This box stands on the flat top of a motor frame, carries the power receptacle and houses four 2 mm leads looped for soldering. Measured from the centre of four M3 threads on a 27 mm square, y rearward, three of the leads rise through a 20 x 12 mm slot at y 8, and the fourth starts at an earth screw at y -16, which stands 6.4 mm high on a 9 mm washer. The receptacle has a 35 mm flange with holes also 27 mm apart and a 25.4 mm barrel whose solder cups end 9.5 mm below it; its flange may lie at most 21.8 mm above the frame, its metal shell must be earthed through the box, gaskets of 1.5 mm below and 1 mm above have to keep water out, and 20,000 boxes are needed a year.

Both hole patterns are 27 mm square, so four long screws can clamp receptacle, box and frame together, and the box needs no threads. I die cast it in A380 with every hole cored, the long ones from both ends, so nothing is machined.

It is 39 mm square with 2.5 mm walls and 19.8 mm high, which leaves room for the loops under the receptacle. The earth screw would foul the front wall, so a low step reaches 4.5 mm further forward and clears the screw's head by 0.5 mm.

Four feet 1.2 mm high stand on the frame, and four stops 0.8 mm high carry the flange. They limit each gasket's squeeze to a fifth, and the clamping force runs through metal. Left free of paint, they also earth the receptacle's shell.

The part in build123d (millimetres):

```python
"""Connector box. z = 0 is the underside of its walls, 1.2 above the frame; y runs rearward from the centre of the four screws."""

import functools
import math
from build123d import *

CLEAR = {3: 3.4, 4: 4.5, 5: 5.5, 6: 6.6}
CORE_DRAFT = 3
CAST_FILLET = 0.8
GASKET_GAP = 1.2
BOX_WIDE = 39
BOX_HIGH = 19.8
BOX_WALL = 2.5
BOX_DRAFT = 1.2
BOX_POST = 4
BOX_CORNER, STEP_OUT, STEP_HIGH, STEP_ROOF, STEP_ROUND = 1.5, 4.5, 7.3, 1.6, 2.5
STOP_D = 6
BOX_FOOT = 6.4
LUG_ROOM = 12
POWER = dict(thread=28.6, flange=35, holes=27, high=22.2, back=25.4, cutout=26.2)  # 1 1/8-18 UNEF
SHELL_GAP = 0.8


def turn(points, angle):
    """Points (x, y, and what else they carry) turned about the origin."""
    c, s = math.cos(math.radians(angle)), math.sin(math.radians(angle))
    return [(x * c - y * s, x * s + y * c, *rest) for x, y, *rest in points]


def square(side):
    return [(x * side / 2, y * side / 2) for x, y in ((1, 1), (-1, 1), (-1, -1), (1, -1))]


def slope(angle):
    return math.tan(math.radians(angle))


def outline(corners, plane=Plane.XY):
    """A sketch through corners (x, y), or (x, y, radius) where they are rounded."""
    with BuildSketch(plane) as sketch:
        Polygon(*[c[:2] for c in corners], align=None)
        for radius in sorted({c[2] for c in corners if len(c) > 2}):
            spots = [c[:2] for c in corners if c[2:] == (radius,)]
            fillet([v for v in sketch.vertices() if any(math.dist((v.X, v.Y), s) < 1e-4 for s in spots)], radius)
    return sketch.sketch


def section(corners):
    """Half a section (radius, z), to revolve about z."""
    return outline(corners, Plane.XZ)


def cone(radius, z0, z1, draft):
    """A boss or core pin of that radius at z0, which narrows toward z1."""
    with BuildPart() as boss:
        revolve(section([(0, z0), (radius, z0), (radius - abs(z1 - z0) * slope(draft), z1), (0, z1)]), Axis.Z)
    return boss.part


def floor_edges(part, z):
    """The edges round the flat faces at that height."""
    return [e for f in part.faces().filter_by(Plane.XY).filter_by_position(Axis.Z, z - 0.01, z + 0.01) for e in f.edges()]


def box_corners():
    """The connector box's foot, with its step toward the motor's front (-y)."""
    side, radius = BOX_WIDE / 2, BOX_CORNER
    return [(side, side, radius), (-side, side, radius), (-side, -side - STEP_OUT, radius), (side, -side - STEP_OUT, radius)]


def box_room(inset, post, step=0):
    """The room between the box's walls and its four screw posts."""
    side, near = BOX_WIDE / 2 - inset, POWER["holes"] / 2 - post
    quarters = [turn([(side, near, 1.5), (near, near, post - 0.5), (near, side, 1.5)], 90 * k) for k in range(4)]
    return [(x, y - step * (y < -side + 0.01), r) for quarter in quarters for x, y, r in quarter]


@functools.cache
def make_connector_box():
    holes = square(POWER["holes"])
    with BuildPart() as box:
        extrude(outline(box_corners()), amount=STEP_HIGH, taper=BOX_DRAFT)
        with BuildSketch(Plane.YZ):  # the step's rounded nose
            with Locations((-BOX_WIDE / 2 - STEP_OUT, STEP_HIGH)):
                RectangleRounded(2 * BOX_WIDE, 2 * STEP_HIGH, STEP_ROUND, align=(Align.MIN, Align.MAX))
        extrude(amount=BOX_WIDE, both=True, mode=Mode.INTERSECT)
        with BuildSketch():
            RectangleRounded(BOX_WIDE, BOX_WIDE, BOX_CORNER)
        extrude(amount=BOX_HIGH, taper=BOX_DRAFT)
        extrude(outline(box_room(BOX_WALL, BOX_POST - 0.5)), amount=BOX_HIGH - BOX_WALL, taper=2.2, mode=Mode.SUBTRACT)
        fillet(floor_edges(box, BOX_HIGH - BOX_WALL), CAST_FILLET)
        with BuildSketch():  # room for the earth screw under the step
            with Locations((0, BOX_WALL - BOX_WIDE / 2 - STEP_OUT)):
                RectangleRounded(LUG_ROOM, 2 * STEP_OUT, 1.5, align=(Align.CENTER, Align.MIN))
        extrude(amount=STEP_HIGH - STEP_ROOF, taper=4, mode=Mode.SUBTRACT)
        add(cone(POWER["cutout"] / 2 + 0.3, BOX_HIGH, BOX_HIGH - BOX_WALL, 6), mode=Mode.SUBTRACT)
        with Locations(*holes):  # feet that stand on the frame, stops under the flange, and holes cored from both ends
            add(cone(BOX_FOOT / 2, 0, -GASKET_GAP, CORE_DRAFT))
            add(cone(STOP_D / 2, BOX_HIGH, BOX_HIGH + SHELL_GAP, CORE_DRAFT))
            for end in (-GASKET_GAP, BOX_HIGH + SHELL_GAP):
                add(cone(CLEAR[3] / 2 + abs(BOX_HIGH / 2 - end) * slope(2), end, BOX_HIGH / 2, 2), mode=Mode.SUBTRACT)
    return box.part


result = make_connector_box()
```
